A processor module inside a vented plastic housing gives off 4 W. Keep its top within 65 K of the air around it, without a fan.

Origin: middle of the module, which is 30 mm square; z = 0 is its top. A soft thermal pad, 26 mm square and 1.5 mm thick, should end up squeezed to 1 mm. The module is 3.2 mm high and sits on an upright board 92 mm wide. Two mounting posts of the housing stand outside the board at (±51, 0), end at z = 1 and take 2.2 mm screws. Connectors along the board's edges must stay reachable beyond y = 19.5 and below y = -22. Two round screw wells pass by at (±56, 23), with a radius of 5.3 mm. Annual need: 20,000.

A flat plate is enough if it is large. At 112 x 38 mm each face has 42 cm². The front is free and gives off about 15 W/m²K to still air and by radiation. The back does less: the pad covers 7 cm² of it, and the board lies 4.2 mm behind most of the rest, so only about 5 W/m²K is counted there. Together that is 0.08 W/K, and 4 W warms the plate by 50 K. Plate and board both bow a little under the pad, which therefore stays thicker than the 1 mm asked for; at its full 1.5 mm it adds 6 K. The way to the plate's ends adds about 5 K, so some 61 K in all. That is only 4 K inside the limit, and with no help from the back it would be about 75 K, so it is to be tested in the closed housing. To keep to the 1 mm, the pad must give way to a thermal putty that conducts at least as well: it spreads under little force, so that plate and board stay flat.

5052 aluminium conducts well enough at 1.5 mm, and the plate is pierced and blanked in one stroke. Black anodising is part of the sum, as bare aluminium hardly radiates.

The width stops short of the connectors. The length takes in both posts with 3.7 mm of metal beyond each 2.6 mm hole. The corners have a radius of 8 mm because of the wells: a square corner would lie 4 mm from a well's centre and run into it, while the round one clears it by about 1 mm.

CAD program (build123d, mm):

```python
"""Heat spreader. Here z = 0 is the plate's underside, 1 mm above the module's top."""

import math
from build123d import *

DRAFT = 1.5
CLEAR = 2.6
SPREADER, SPREADER_CORNER, SPREADER_SCREW = (112, 38, 1.5), 8, 51


def run(height, angle=DRAFT):
    """How far a face with that draft leans over that height."""
    return abs(height) * math.tan(math.radians(angle))


def both(x, y):
    return [(-x, y), (x, y)]


def post(d, z0, z1, at=(0, 0), draft=0.0):
    """A round boss or hole along Z: d across at z0, narrowing by the draft toward z1."""
    plane = Plane((*at, z0), x_dir=(1, 0, 0), z_dir=(0, 0, math.copysign(1, z1 - z0)))
    if draft:
        return Solid.make_cone(d / 2, d / 2 - run(z1 - z0, draft), abs(z1 - z0), plane)
    return Solid.make_cylinder(d / 2, abs(z1 - z0), plane)


def rect(width, height, radius=0.0, at=(0, 0), angle=0):
    with BuildSketch() as sketch:
        with Locations(at):
            RectangleRounded(width, height, radius, rotation=angle) if radius else Rectangle(width, height, rotation=angle)
    return sketch.face()


def cut(*tools):
    add(tools, mode=Mode.SUBTRACT)


with BuildPart() as plate:
    extrude(rect(*SPREADER[:2], SPREADER_CORNER), SPREADER[2])
    cut(*[post(CLEAR, 0, SPREADER[2], at) for at in both(SPREADER_SCREW, 0)])

result = plate.part
```
